Inside an aircraft's wing, a cross member at y = 935 has to pass the front half of the wing's load into the pod. On the middle line, the space between the skins runs from about 34 mm above the chord plane to 25 mm below it, 59 mm in all; at x = ±185, where ribs end it, from 26 mm above to 19 mm below, 45 mm in all. Two M6 bolts at x = ±36 go down to a plywood plate 48 mm below the chord plane; at 6 g they hold about 800 N together. A 12 mm rib meets the member's rear face in the middle. The upper skin is also screwed to it near its ends with M4 screws, and a cover about 51 mm above the chord plane needs an M3 screw point on the middle line. The printer's limit is 380 mm. One per aircraft, 100 a year.

Both skins are curved and close in towards the ends, and several screw points are needed, so one PA12 piece, laser-sintered, replaces a stack of fitted blocks. At 370 mm long it just fits the printer.

It is a channel 30 mm wide with walls of about 3 mm, open to the rear, so the powder falls out and the weight stays low. Solid material remains only where force enters: round the bolts, round the skin screws and in the middle, where the rib is bonded on.

Two 20 mm feet go through the lower skin and stand on the plate, so the bolts clamp nylon columns and not the thin skins. Each washer bears on about 79 mm², and 400 N gives 5 MPa. Tightening comes on top: 1 N m beyond the thread's own drag pulls about 830 N, which keeps the feet on the plate, and with the 400 N makes at most 16 MPa, a third of PA12's strength. The usual 10 N m for a steel M6 joint would crush the nylon, so these bolts get 1 N m on top of the drag felt while they still turn freely. Nylon creeps under a steady load and lets part of the pull go, so they are tightened to the same figure again after a day and at each service. A 10 mm post rises through the upper skin to the cover. Melted-in inserts take the M3 and M4 screws.

CAD program (CadQuery, mm):

```python
"""Front beam. A channel between the skins; its two feet stand on the pod's wing plate, and the wing bolts pass through them."""

import math
import cadquery as cq

HANDS = (1, -1)  # left, right
BOND = 0.1  # glue line
SEAM_Z = 470
POD_ROWS = [  # y, half width, height over the seam, depth under it, fullness above, fullness below
    (20, 0, 0, 0, 0.6, 0.6), (35, 14, 17, 14, 0.6, 0.6), (70, 30, 40, 33, 0.6, 0.6), (140, 54, 76, 57, 0.6, 0.62),
    (260, 88, 125, 84, 0.62, 0.65), (420, 118, 163, 100, 0.63, 0.68), (620, 137, 177, 103, 0.63, 0.7),
    (820, 143, 174, 100, 0.63, 0.72), (1020, 140, 165, 97, 0.64, 0.75), (1200, 130, 157, 93, 0.67, 0.79),
    (1330, 117, 152, 87, 0.72, 0.8), (1440, 102, 149, 72, 0.77, 0.8), (1545, 86, 146, 53, 0.8, 0.8)]
NOSE_Y = POD_ROWS[0][0]
POD_WALL = 1.8
POD_FIT = POD_WALL + BOND
DECKS = {"front wing": (912, 958, 68, 12)}  # first and last y, height of the top, thickness
WING_Z = 586  # height of the chord plane
APEX_Y, ROOT_CHORD = 840, 540
TIP_X, TIP_Y, TIP_CHORD = 1465, 1225, 260
WING_THICK = (0.07, 0.053)  # of the chord, over and under the chord plane
WING_WALL = 1.2
SKIN_SCREW = (172, 935)
BEAMS, BEAM_X = {"front wing": 30}, 185  # width, and half the span
WING_BOLT_X, WING_BOLT_SEAT = 36, 2
POST_D = 10
POST_L = 28
CENTRE_RIB_T = 12


def root(f, low, high):
    """Where f changes its sign between low and high."""
    rising = f(low) < 0
    for _ in range(24):
        mid = (low + high) / 2
        low, high = (mid, high) if (f(mid) < 0) == rising else (low, mid)
    return low


def steps(low, high, count):
    return [low + (high - low) * k / count for k in range(count + 1)]


def pod_row(y):
    """The row of POD_ROWS at any y, on smooth curves."""
    knots, u = [math.sqrt(r[0] - NOSE_Y) for r in POD_ROWS], math.sqrt(y - NOSE_Y)
    k = min(sum(knot <= u for knot in knots), len(knots) - 1) - 1

    def slope(i, c):
        a, b = max(i - 1, 0), min(i + 1, len(knots) - 1)
        rates = [(POD_ROWS[q][c] - POD_ROWS[p][c]) / (knots[q] - knots[p]) for p, q in ((a, i), (i, b)) if p != q]
        return (rates[0] * (knots[b] - knots[i]) + rates[-1] * (knots[i] - knots[a])) / (knots[b] - knots[a])

    h = knots[k + 1] - knots[k]
    t = (u - knots[k]) / h
    return [(1 + 2 * t) * (1 - t) ** 2 * POD_ROWS[k][c] + t * (1 - t) ** 2 * h * slope(k, c)
            + t * t * (3 - 2 * t) * POD_ROWS[k + 1][c] + t * t * (t - 1) * h * slope(k + 1, c) for c in range(1, 6)]


class Foil:
    """A straight-tapered lifting surface, mirrored about x = 0: span along x, chord along y, thickness along z."""

    def __init__(self, first, last, wall):
        """first, last: x, leading edge, chord, height over and under the chord plane."""
        self.first, self.last, self.wall = first, last, wall

    def row(self, x):
        f = (abs(x) - self.first[0]) / (self.last[0] - self.first[0])
        return [a + (b - a) * f for a, b in zip(self.first[1:], self.last[1:])]

    def point(self, x, t, side, depth=0.0):
        """A point of the NACA four-digit outline, depth inside the skin; t runs from nose (0) to tail (1)."""
        lead, chord, up, down = self.row(x)
        chord, high = chord - 2 * self.wall, (up if side > 0 else down) - self.wall
        z = high * (2.969 * t - 1.26 * t ** 2 - 3.516 * t ** 4 + 2.843 * t ** 6 - 1.036 * t ** 8)
        rise = high * (2.969 - 2.52 * t - 14.064 * t ** 3 + 17.058 * t ** 5 - 8.288 * t ** 7)
        out = (self.wall - depth) / math.hypot(rise, 2 * chord * t)
        return cq.Vector(x, lead + self.wall + chord * t * t - rise * out, (z + 2 * chord * t * out) * side)

    def z(self, x, y, side):
        return self.point(x, root(lambda t: self.point(x, t, side).y - y, 0, 1), side).z

    def curve(self, x, side, depth=0.0, way=1, end=1.0):
        ts = steps(0, end, 20)[::way]
        ways = [(self.point(x, t + 1e-5, side, depth) - self.point(x, t - 1e-5, side, depth)) * (way * end / 20 / 2e-5)
                for t in (ts[0], ts[-1])]
        return cq.Edge.makeSpline([self.point(x, t, side, depth) for t in ts], tangents=ways,
                                  parameters=list(range(21)), scale=False)

    def outline(self, x, depth=0.0, end=1.0):
        upper, lower = self.curve(x, 1, depth, 1, end), self.curve(x, -1, depth, -1, end)
        tail = cq.Edge.makeLine(self.point(x, end, 1, depth), self.point(x, end, -1, depth))
        return cq.Wire.assembleEdges([upper, tail, lower])

    def body(self, *stations, depth=0.0, end=1.0):
        return cq.Workplane(obj=cq.Solid.makeLoft([self.outline(x, depth, end) for x in stations], True))

    def room(self, *stations):
        """What a part that is bonded to the skins may fill."""
        return self.body(*stations, depth=self.wall + BOND, end=0.97)


WING = Foil((0, APEX_Y, ROOT_CHORD, *(ROOT_CHORD * t for t in WING_THICK)),
            (TIP_X, TIP_Y, TIP_CHORD, *(TIP_CHORD * t for t in WING_THICK)), WING_WALL)
WING_LIFT = WING_Z - SEAM_Z


def deck_y(name):
    return sum(DECKS[name][:2]) / 2


BEAM_FOOT = DECKS["front wing"][2] - WING_LIFT


def on_wing(x, y):
    """The plane on the upper skin whose z looks out."""
    def point(a, b):
        return cq.Vector(a, b, WING.z(a, b, 1))

    normal = (point(x + 2, y) - point(x - 2, y)).cross(point(x, y + 2) - point(x, y - 2))
    return cq.Plane(point(x, y), normal=normal)


def post_screw(name):
    """The plane on the cover over the middle of a wing beam."""
    y = deck_y(name)
    rise = (pod_row(y + 0.01)[1] - pod_row(y - 0.01)[1]) / 0.02
    return cq.Plane((0, y, pod_row(y)[1] - WING_LIFT), (1, 0, 0), (0, -rise, 1))


SKIN_SCREWS = [on_wing(hand * SKIN_SCREW[0], SKIN_SCREW[1]) for hand in HANDS]
name = "front wing"

y, width = deck_y(name), BEAMS[name]
bolts = [(hand * WING_BOLT_X, y) for hand in HANDS]

hollow = (
    WING.body(-BEAM_X - 2, 0, BEAM_X + 2, depth=WING_WALL + 3, end=0.95)
    .intersect(cq.Workplane().box(2 * (BEAM_X - 3), width - 2, 120).translate((0, y + 2, 0)))
    .cut(cq.Workplane().pushPoints(bolts).circle(11).extrude(60, both=True))
    .cut(cq.Workplane().box(CENTRE_RIB_T + 2, 3000, 120))
)
for place in SKIN_SCREWS:
    hollow = hollow.cut(cq.Workplane(place).circle(6).extrude(12, both=True))

feet = cq.Workplane("XY", origin=(0, 0, BEAM_FOOT)).pushPoints(bolts)
seats = cq.Workplane("XY", origin=(0, 0, WING_BOLT_SEAT)).pushPoints(bolts)
beam = (
    WING.room(-BEAM_X - 1, 0, BEAM_X + 1)
    .intersect(cq.Workplane().box(2 * BEAM_X, width, 120).translate((0, y, 0)))
    .cut(hollow)
    .union(feet.circle(10).extrude(-BEAM_FOOT))
    .cut(feet.circle(3.3).extrude(100))
    .cut(seats.circle(6.5).extrude(60))
)
for place in SKIN_SCREWS:
    beam = beam.cut(cq.Workplane(place).circle(2.5).extrude(15, both=True))  # for the M4 inserts

post_top = cq.Workplane(post_screw(name)).workplane(offset=-POD_FIT)
post = post_top.circle(POST_D / 2).extrude(-POST_L)
post_hole = post_top.circle(2).extrude(-8, combine=False)  # for an M3 insert

result = beam.union(post).cut(post_hole)
```
